On the side of a robot's elbow, a round cast cover 168 mm across closes the opening through which a motor is changed. Something must seal the two flat faces to IP67. The rim of the joint is 13 mm wide, from the cover's edge inward. Six M4 screws stand on a 155 mm circle about the same centre, the first at 30 degrees. The elbow swings through 320 degrees in coolant mist, and a leaking air tube may put 0.02 MPa inside. One joint a robot makes 400 a year.

The pressure is small: 0.02 MPa on the 142 mm opening gives 317 N, or 53 N a screw. The seal therefore needs only steady contact, and a flat nitrile ring gives it without a machined groove in either casting.

The ring is 167.4 mm outside, just within the cover's edge, and 138 mm inside, so it overlaps the 13 mm rim by 2 mm. Six holes of 4.5 mm take the M4 screws and centre the ring on them. About 4 mm of rubber remains outside each hole, and 4.25 mm on the rim inside it, so water that creeps along a screw still meets a full strip of seal.

The sheet is 1 mm thick. That takes up the waviness of milled faces between screws 77.5 mm apart. It is cut by laser.

CAD program (CadQuery, mm):

```python
"""Elbow side gasket."""

import cadquery as cq

GASKET = 1

# the side cover that it seals
diameter = 168
bolt_circle = 155
screw = 4
rim = 13  # width of the joint face

result = (
    cq.Workplane("XY")
    .circle(diameter / 2 - 0.3)
    .circle(diameter / 2 - (rim + 2))
    .polarArray(bolt_circle / 2, 30, 360, 6)
    .circle(screw / 2 + 0.25)
    .extrude(GASKET)
)
```
